Twelve of these go into each vacuum coupling, 1,200 a year. Each one anchors the ball of a strut's rod end to the rim of a 316L flange.

All positions are radii from the flange's axis. The rim is at 57 mm. Your piece sits in a blind, flat-bottomed socket, 8.05 mm wide with its floor at 51.5 mm, and is welded round the mouth. The ball's inner face is at 61 mm, and its flat there is 7.7 mm across. The eye round the ball swivels by 13 degrees and mustn't touch your piece.

An M5 x 16 cap screw comes in through the ball, tightened to 5.3 kN, and its tip ends at 53 mm. The strut pulls across the screw with up to 290 N at 65 mm. Bakeout is at 200 C, and the parts stay on the air side.

Floor to ball is 9.5 mm, so that is the length. I turn it from 8 mm bright bar in 316L, the flange's own grade, which welds without trouble. A 0.2 mm chamfer brings the nose down to 7.6 mm, just inside the ball's flat and clear of the eye's swing.

The clamp presses on a ring from 5.4 to 7.6 mm, about 22 mm², at some 236 MPa. That asks for cold-drawn bar, not annealed.

The M5 thread takes the outer 6.5 mm. Behind it a clear 5.2 mm bore, 3 mm long, gives the tap somewhere to run out. The screw's tip also ends there, 1.5 mm off the socket floor, so it can't bottom before it clamps. I tap after welding, so the weld can't pull a finished thread out of shape.

At the rim the strut bends the piece with 290 N x 8 mm = 2.3 Nm, about 54 MPa.

The part in build123d (millimetres):

```python
"""Spacer. z = 0 is the end on the socket floor, 51.5 mm from the flange's axis; z runs outward to the ball."""

from build123d import *

FLANGE_D = 114
PIVOT_R = 65
THREAD = 5
MOUTH_D = 5.4
SEAT_DEPTH = 5.5
SEAT_R = FLANGE_D / 2 - SEAT_DEPTH
BALL_W = 8
SPACER_D, SPACER_EDGE = 8, 0.2
SPACER_THREAD, RUN_OUT_D = 6.5, 5.2  # the thread ends in a clear bore, which takes the tips of tap and screw
SPACER_L = PIVOT_R - BALL_W / 2 - SEAT_R
ON_BASE = (Align.CENTER, Align.CENTER, Align.MIN)

with BuildPart() as spacer:
    Cylinder(SPACER_D / 2, SPACER_L, align=ON_BASE)
    chamfer(spacer.edges().filter_by(GeomType.CIRCLE), SPACER_EDGE)
    with Locations((0, 0, SPACER_L)):
        CounterSinkHole(THREAD / 2, MOUTH_D / 2, counter_sink_angle=90)
    Cylinder(RUN_OUT_D / 2, SPACER_L - SPACER_THREAD, align=ON_BASE, mode=Mode.SUBTRACT)

result = spacer.part
```
